Base and shoulder of a robot arm each need this housing for their drive, 600 a year in all. Distances run along the joint axis from the reducer's seat.

- Reducer: flange 147 mm, twelve M5 on a 132 mm circle, body 115 mm, entering from the output end. The neighbour's running face meets the housing at −18.5 mm.
- Stator: 115 mm, from 42.5 to 67.5 mm, bonded. Its windings, 109.4 mm across, stand 6.5 mm out at each end; the leads leave toward the brake, opposite the side connection.
- Rear bearing: 42 mm outside, from 75.5 to 82.5 mm.
- Brake: 82 mm across, three M3 on a 75 mm circle, seated at 84.5 mm. Its 42 mm pilot, 1.5 mm long, enters the bearing's seat in the housing.
- Circuit board at 122.5 mm, to be reached from the side once the cap is off. Its four M3 posts stand on the brake's level, 17 mm to each side of the joint axis toward the side connection and 41.5 mm across. A heat bridge needs two M3 threads there, 45.5 mm toward the connection and 7 mm to each side. The cap, 165 mm across, is shaped to suit.
- Side connection: axis at 73 mm, a 146 mm spigot whose end stands 83 mm from the joint axis, with twelve radial M5 threads 7.55 mm from that end; a 5 mm dowel that stands 3 mm out of that end, 67.5 mm to the left of the spigot's axis as one looks out through the port with the cap up; a sealing band and its slide ring, together 15 mm wide.
- 830 N·m in an emergency stop.
- Dust and splashes.

Reducer, stator, bearing and brake must share one axis, so their seats are machined in one casting. A356, sand cast round a core, gives the hollow shape without a costly die at 600 a year.

Inside a 165 mm shell with 4 mm walls stands a 126 mm barrel. It leaves 5.5 mm round the stator, and the cored space beside it is the wires' way to the side port. The stator stops against a shoulder 1.8 mm high.

The rim is cut at 14°. It must clear the port, whose top lies at 154.5 mm, and a level rim there would bury the board 32 mm deep. Slanted, it stands at 157 mm on the port's side and at 115 mm opposite, below the board.

The port is a socket with countersunk holes under the band's seat. The holes lie 0.15 mm nearer the floor than the spigot's threads, so the screws pull the next piece home.

The model, in build123d:

```python
"""Shoulder housing. The reducer's seat, from which the brief measures, lies at z = 26 here."""

from dataclasses import dataclass
from functools import cache
from math import radians, tan
from build123d import *

SHELL_WALL = 4
SOCKET_DEPTH = 8  # middle of the seam ring to the socket's floor
SOCKET_FLOOR = 6
SEAM_GAP = 0.6  # under the slide ring
SEAM_SCREW_Z = -0.6  # the countersinks lie 1.5 diameters or more from the lip's end
SEAM_DRAW = 0.15  # the threads lie so much further out than the countersinks, so that the screws draw each spigot onto its floor
SLIP = 0.04  # clearance of pilots and bonded seats
BEARING_SLIP = 0.03  # for retaining compound
RING_STRETCH = 0.021  # the seam rings are moulded so much under their seats
LEAD_IN = 0.5
INPUT_GRIP = 4  # of the input screws in the wave generator
RING_WEB = 1.5
AIR_GAP = 0.5
NUT_H = 3
COLLAR_T = 1
OUTPUT_RING_HUB = 3
BOARD_T = 1.6
ARM_BUS, WRIST_BUS = "Mini-Fit 2x5", "Nano-Fit 2x5"
SHORT_POST = 5
BRIDGE_LEG = 41.5
BRIDGE_BACK = 49.5
PITCH = {2.5: 0.45, 3: 0.5, 4: 0.7, 5: 0.8, 6: 1, 8: 1.25, 12: 1.75}
CLEARANCE = {2.5: 2.9, 3: 3.4, 4: 4.5, 5: 5.5, 6: 6.6, 8: 9}
SUNK_HEAD = 2.24  # ISO 10642, in diameters
DRILL_POINT = 0.3  # 118 degrees, in diameters


@dataclass(frozen=True)
class Reducer:
    """Hollow strain wave unit of the high-torque series, with its crossed roller bearing and seals."""
    size: int
    ratio: int
    flange_d: float
    flange_t: float
    flange_circle: float
    body_d: float
    depth: float
    output_z: float
    length: float
    bore: float
    shaft_d: float
    output_d: float
    output_circle: float
    output_screws: int
    screw: int
    input_d: float
    input_circle: float
    input_screw: int
    torque: int
    grams: tuple


@dataclass(frozen=True)
class Motor:
    """Frameless 48 V torque motor."""
    d: float
    stack: float
    winding: float
    gap_d: float
    bore: float
    rim: float
    slots: int
    torque: float
    rpm: int
    amps: float
    wire: str
    grams: tuple


@dataclass(frozen=True)
class Brake:
    """Slim spring-applied brake; its disc floats on a splined steel hub, which is keyed to the shaft."""
    d: float
    height: float
    torque: float
    key: tuple  # DIN 6885 A: width and height, length, depth in the shaft
    grams: tuple


@dataclass(frozen=True)
class Board:
    """Drive board: half sizes, posts and the places of its sockets."""
    name: str
    half_x: float
    half_y: float
    half_diagonal: float
    post_x: float
    post_y: float
    bus_x: float
    bus_y: float
    motor_x: float
    hole: float
    sockets: tuple  # of the bus, toward the hollow shaft and the side port


@dataclass(frozen=True)
class JointSize:
    """A joint in its own frame: z runs from the middle of the output's seam ring to the cap, x to the side port."""
    name: str
    d: float
    port_z: float
    port_x: float
    blend: float
    rim_z: float
    slant: float
    crown: float
    crown_r: float
    ring_w: float
    ring_t: float
    cap_wall: float
    cap_screw: float
    cap_screws: int
    cap_circle: float
    cap_screw_lengths: tuple
    spigot_d: float
    throat_d: float
    seam_screws: int
    screw_lengths: tuple  # seam, output, reducer flange, brake, input
    output_face: float
    ledge: float
    barrel_d: float
    bearing: tuple  # name, bore, outside, width
    tail_bearing: tuple
    tube_d: float
    tube_bore: float
    post: float
    reducer: Reducer
    motor: Motor
    brake: Brake
    board: Board
    rated: int
    peak: int
    speed: int

    port_d = property(lambda j: j.d - 2)
    face = property(lambda j: j.ring_w / 2)
    lip = property(lambda j: j.face - SEAM_GAP)
    ring_d = property(lambda j: j.d - 1)
    ring_seat = property(lambda j: j.ring_d - 2 * j.ring_t)
    ring_bore = property(lambda j: round(j.ring_seat * (1 - RING_STRETCH), 1))
    screw = property(lambda j: j.reducer.screw)
    dowel_r = property(lambda j: j.spigot_d / 2 - j.screw - 0.5)
    seat = property(lambda j: j.output_face + j.reducer.output_z)
    input_end = property(lambda j: j.output_face - 1 + j.reducer.length)
    input_heads = property(lambda j: j.input_end + j.screw_lengths[4] - INPUT_GRIP)
    rotor_z = property(lambda j: j.input_end + 1)
    stack_z = property(lambda j: j.rotor_z + 2)
    stack_end = property(lambda j: j.stack_z + j.motor.stack)
    wall_z = property(lambda j: j.stack_end + j.motor.winding + 1.5)
    deck = property(lambda j: j.wall_z + j.bearing[3] + 2)
    encoder_z = property(lambda j: j.deck + j.brake.height)
    journal = property(lambda j: j.bearing[1])
    hub_z = property(lambda j: j.wall_z + j.bearing[3])
    spline_d = property(lambda j: j.bearing[2] - 3.5)
    nut_z = property(lambda j: j.encoder_z + AIR_GAP + RING_WEB)
    nut_d = property(lambda j: j.journal + 8)
    shaft_end = property(lambda j: j.nut_z + NUT_H)
    collar_top = property(lambda j: j.shaft_end + AIR_GAP + COLLAR_T)
    lid_z = property(lambda j: j.collar_top + OUTPUT_RING_HUB)
    reader_d = property(lambda j: j.journal + 24)
    reader_top = property(lambda j: j.lid_z + j.tail_bearing[3] + 1)
    board_z = property(lambda j: j.deck + j.post)
    wire_plate_z = property(lambda j: j.board_z + BOARD_T + SHORT_POST)


LARGE_BOARD = Board("Arm drive board", 44, 50, 50, 17, 41.5, -20.5, 20, -26, 21, (ARM_BUS, ARM_BUS))
SMALL_BOARD = Board("Wrist drive board", 30, 36, 33.5, 12, 29, -14, 16, -15, 15, (WRIST_BUS, WRIST_BUS))
SHOULDER = JointSize(
    "Shoulder", d=165, port_z=99, port_x=91, blend=3, rim_z=162, slant=14, crown=193, crown_r=8, ring_w=15, ring_t=2.5,
    cap_wall=2.8, cap_screw=4, cap_screws=6, cap_circle=134, cap_screw_lengths=(20, 35, 50),
    spigot_d=146, throat_d=112, seam_screws=12, screw_lengths=(16, 16, 20, 25, 10),
    output_face=1, ledge=15, barrel_d=126, bearing=("6806", 30, 42, 7), tail_bearing=("6705", 25, 32, 4), tube_d=24, tube_bore=21.2, post=38,
    reducer=Reducer(32, 120, 147, 11, 132, 115, 32.5, 25, 65.5, 36, 44, 97, 84, 16, 5, 54, 45, 4, 178, (3060, 900, 400)),
    motor=Motor(115, 25, 6.5, 87, 72, 2.8, 24, 4.3, 2400, 22, "AWG14 silicone", (549, 372, 367)),
    brake=Brake(82, 17, 4.5, (3, 12, 1.8), (400, 45, 46)), board=LARGE_BOARD, rated=281, peak=459, speed=120)
WRIST = JointSize(
    "Wrist", d=92, port_z=65, port_x=61, blend=5, rim_z=109, slant=9, crown=126, crown_r=4, ring_w=10, ring_t=1.5,
    cap_wall=2, cap_screw=2.5, cap_screws=4, cap_circle=76, cap_screw_lengths=(16, 25),
    spigot_d=80, throat_d=66, seam_screws=8, screw_lengths=(8, 8, 12, 20, 16),
    output_face=-3, ledge=10, barrel_d=72, bearing=("6803", 17, 26, 5), tail_bearing=("6701", 12, 18, 4), tube_d=12, tube_bore=9.2, post=30,
    reducer=Reducer(17, 100, 84, 7, 74, 64, 28.5, 20, 56.5, 19, 24, 54, 46, 12, 3, 32, 25.5, 3, 31, (680, 200, 120)),
    motor=Motor(60, 10, 4.5, 43, 33, 1.8, 18, 0.5, 3500, 5, "AWG20 silicone", (68, 72, 54)),
    brake=Brake(54, 12, 0.8, (2, 8, 1.2), (120, 14, 11)), board=SMALL_BOARD, rated=32, peak=70, speed=180)
UP = (Align.CENTER, Align.CENTER, Align.MIN)
FLIP = Rot(180, 0, 0)
FRONT = Rot(0, 90, 0)


@dataclass(frozen=True)
class Holes:
    """A pattern of like holes; each place lies on the face with its z pointing out of the metal."""
    name: str
    places: list
    d: float
    depth: float
    thread: float = 0  # tapped length
    fine: float = 0  # pitch, if not coarse
    sunk: bool = False
    draw: float = 0  # of a countersink whose screw stands off its axis
    counterbore: tuple = ()  # diameter, depth
    reamed: bool = False

    pitch = property(lambda h: h.fine or PITCH[h.d])
    core = property(lambda h: round(h.d - h.pitch + 0.001, 2 if h.d < 3 else 1))
    bit = property(lambda h: h.core if h.thread else h.d)
    point = property(lambda h: DRILL_POINT * h.bit if h.bit < 12 else 0)  # larger drills are flat


def drill(*patterns):
    """Cuts hole patterns into the part that is being built."""
    for h in patterns:
        steps = [(h.d, 0), (h.d, -h.depth)]
        if 0 < h.thread < h.depth:
            steps[1:] = [(h.d, -h.thread), (h.core, -h.thread), (h.core, -h.depth)]
        if h.sunk:
            mouth = sink_d(h)
            steps[:1] = [(mouth, 0), (h.d, (h.d - mouth) / 2)]
        if h.counterbore:
            wide, deep = h.counterbore
            steps[:1] = [(wide, 0), (wide, -deep), (h.d, -deep)]
        steps[0] = (steps[0][0] + 0.2 * h.sunk, 0.1)
        tool = revolve(half_section([(0, 0.1), *steps, (0, -h.depth - h.point)]), Axis.Z, mode=Mode.PRIVATE)
        with Locations(*h.places):
            add(tool, mode=Mode.SUBTRACT)


def sink_d(holes):
    return round(SUNK_HEAD * int(holes.d) + (2 * holes.draw or 0.05), 2)


def outline(points, plane=Plane.XY):
    """A closed sketch through (x, y) or (x, y, corner radius)."""
    with BuildSketch(plane) as sketch:
        Polygon(*[p[:2] for p in points], align=None)
        for x, y, r in (p for p in points if len(p) == 3):
            fillet(sketch.vertices().sort_by_distance((x, y, 0))[0], r)
    return sketch.sketch


def half_section(points):
    """The sketch of a turned shape, through (diameter, z) or (diameter, z, corner radius)."""
    return outline([(d / 2, *rest) for d, *rest in points], Plane.XZ)


def annulus(inner, outer, low, high):
    return half_section([(inner, low), (outer, low), (outer, high), (inner, high)])


def bolt_circle(d, count, z, start=0, facing=Location()):
    return [Rot(0, 0, start + k * 360 / count) * Pos(d / 2, 0, z) * facing for k in range(count)]


def tapped(name, places, d, thread):
    """Blind threads, drilled two pitches deeper."""
    return Holes(name, places, d, thread + 2 * PITCH[d], thread)


def port(j):
    return Pos(j.port_x, 0, j.port_z) * FRONT


def seam_places(j, d, at=Location(), draw=SEAM_DRAW):
    return [at * p for p in bolt_circle(d, j.seam_screws, SEAM_SCREW_Z + draw, 180 / j.seam_screws, FRONT)]


def socket_bore(j):
    return [(j.spigot_d + 2 * LEAD_IN, j.lip), (j.spigot_d, j.lip - LEAD_IN), (j.spigot_d, -SOCKET_DEPTH)]


def socket_holes(j, at=Location()):
    wall = (j.ring_seat - j.spigot_d) / 2
    return [Holes("seam screw holes", seam_places(j, j.ring_seat, at, draw=0), CLEARANCE[j.screw], wall + 1, sunk=True, draw=SEAM_DRAW),
            Holes("dowel hole", [at * Pos(0, j.dowel_r, -SOCKET_DEPTH)], j.screw + 0.2, 3.5)]


def cut_socket(j, at):
    """Machines the socket's bore and the ring's seat into the part that is being built."""
    bore = revolve(half_section([(0, j.lip), *socket_bore(j), (0, -SOCKET_DEPTH)]), Axis.Z, mode=Mode.PRIVATE)
    seat = revolve(annulus(j.ring_seat, j.d + 4, -j.face, j.face), Axis.Z, mode=Mode.PRIVATE)
    with Locations(at):
        add([bore, seat], mode=Mode.SUBTRACT)
    drill(*socket_holes(j, at))


def rim_plane(j, lift=0):
    return Plane(Pos(0, 0, j.rim_z) * Rot(0, -j.slant, 0)).offset(lift)


def rim_height(j, x):
    return j.rim_z + x * tan(radians(j.slant))


def cap_screw_places(j, z=0):
    return bolt_circle(j.cap_circle, j.cap_screws, z, 180 / j.cap_screws)


def lug_width(j):
    return 2 * j.cap_screw + 3


def deck_d(j):
    """The machined pad for the brake and the posts; a cutter reaches it past the cap's lugs."""
    return min(j.barrel_d - 4, j.cap_circle - lug_width(j) - 1)


def housing_skin(j, stock=0):
    """Barrel and side port under the slanted rim; with stock, as it is cast."""
    with BuildPart() as skin:
        with Locations(Pos(0, 0, j.face - stock) * Rot(0, 0, 180)):
            Cylinder(j.d / 2, j.crown + 20, align=UP)
        with Locations(Pos(0, 0, j.port_z) * FRONT):
            Cylinder(j.port_d / 2, j.port_x + j.lip + stock, align=UP)
        fillet(skin.edges().filter_by(GeomType.BSPLINE), j.blend)
        split(bisect_by=rim_plane(j, stock), keep=Keep.BOTTOM)
    return skin.part


def housing_room(j, stock=0):
    """The cored room round the motor's barrel, open to the cap and the side port"""
    inner, floor = j.d - 2 * SHELL_WALL, j.seat + j.ledge
    deck = [(j.barrel_d, j.deck - 2), (deck_d(j), j.deck - 0.5), (deck_d(j), j.deck + stock), (0, j.deck + stock)]
    with BuildPart() as room:
        with Locations(Pos(0, 0, floor) * Rot(0, 0, 180)):
            Cylinder(inner / 2, j.crown + 30 - floor, align=UP)
        fillet(room.edges().sort_by(Axis.Z)[0], 2.5)
        reach = j.port_x - SOCKET_DEPTH - SOCKET_FLOOR
        side = revolve(half_section([(0, 0), (inner - 2, 0), (inner - 2, reach, 3), (j.throat_d, reach), (j.throat_d, j.port_x), (0, j.port_x)]), Axis.Z, mode=Mode.PRIVATE)
        with Locations(Pos(0, 0, j.port_z) * FRONT):
            add(side)
        revolve(half_section([(0, 0), (2 * j.d, 0), (2 * j.d, floor), (j.barrel_d, floor, 2.5), *deck]), Axis.Z, mode=Mode.SUBTRACT)
        for place in cap_screw_places(j):
            with BuildSketch(Plane(place).offset(rim_height(j, place.position.X) - 4 * j.cap_screw - 2)):
                with Locations((10, 0)):
                    SlotCenterToCenter(20, lug_width(j))
            extrude(amount=j.crown, mode=Mode.SUBTRACT)
    return room.part


def housing_bore(j):
    """From the mouth inward: the reducer's seat and pilot, the stator's seat, room for its winding, the seat of the rear bearing and the brake's pilot"""
    r, m, bearing_d = j.reducer, j.motor, j.bearing[2]
    mouth, pilot, stator, winding, bearing = r.flange_d + 1, r.body_d + SLIP, m.d + SLIP, m.d - 2 * m.rim + 2, bearing_d + BEARING_SLIP
    step = [(pilot, j.input_end - 5), (stator + 1, j.input_end - 5), (stator, j.input_end - 4.5)] if m.d < r.body_d else []
    return [(mouth + 1, j.face), (mouth, j.face + LEAD_IN), (mouth, j.seat), (pilot + 1, j.seat), (pilot, j.seat + LEAD_IN), *step,
            (stator, j.stack_end), (winding, j.stack_end), (winding, j.wall_z), (bearing_d + 1, j.wall_z), (bearing, j.wall_z + LEAD_IN),
            (bearing, j.deck - 0.3), (bearing_d + 0.6, j.deck), (bearing_d + 0.6, j.deck + 3)]


def post_places(board, z):
    return [Pos(x * board.post_x, y * board.post_y, z) for x in (1, -1) for y in (1, -1)]


def brake_screw_places(j, z):
    return bolt_circle(j.brake.d - 7, 3, z)


def bridge_screw_places(z):
    return [Pos((BRIDGE_LEG + BRIDGE_BACK) / 2, y, z) for y in (7, -7)]


def lead_radius(j):
    return (j.motor.d / 2 - j.motor.rim + j.motor.gap_d / 2 + 1.3) / 2


def lead_window(j):
    """The way out for the motor's leads, opposite the port"""
    inner, outer, half = 4 - lead_radius(j), -j.barrel_d / 2 - 3.5, j.motor.d / 20 + 3.5
    return [(inner, half, 3.5), (outer, half, 3.5), (outer, -half, 3.5), (inner, -half, 3.5)]


def housing_holes(j):
    r = j.reducer
    lugs = [Pos(0, 0, rim_height(j, p.position.X) + 1) * p for p in cap_screw_places(j)]
    reach = 2 * j.cap_screw + 4.5
    spot_face = (j.cap_screw + 1, 1 + round((j.cap_screw + 0.5) / 2 * tan(radians(j.slant)), 2))  # a level start for the drill
    through = j.deck - j.wall_z + 1
    return [tapped("reducer threads", bolt_circle(r.flange_circle, 12, j.seat, 15, FLIP), r.screw, j.screw_lengths[2] - r.flange_t + 1.3),
            Holes("brake threads", brake_screw_places(j, j.deck), 3, through + 1, through),
            Holes("post and bridge threads", post_places(j.board, j.deck) + bridge_screw_places(j.deck) * (j != WRIST), 3, through + 1, through),
            Holes("cap screw threads", lugs, j.cap_screw, reach + 1.2, reach, counterbore=spot_face)]


@cache
def make_housing(j):
    with BuildPart() as housing:
        add(housing_skin(j))
        add(housing_room(j), mode=Mode.SUBTRACT)
        revolve(half_section([(0, j.face), *housing_bore(j), (0, j.deck + 3)]), Axis.Z, mode=Mode.SUBTRACT)
        extrude(outline(lead_window(j), Plane.XY.offset(j.wall_z - 1)), amount=12, mode=Mode.SUBTRACT)
        cut_socket(j, port(j))
        drill(*housing_holes(j))
    return housing.part


result = make_housing(SHOULDER)
```
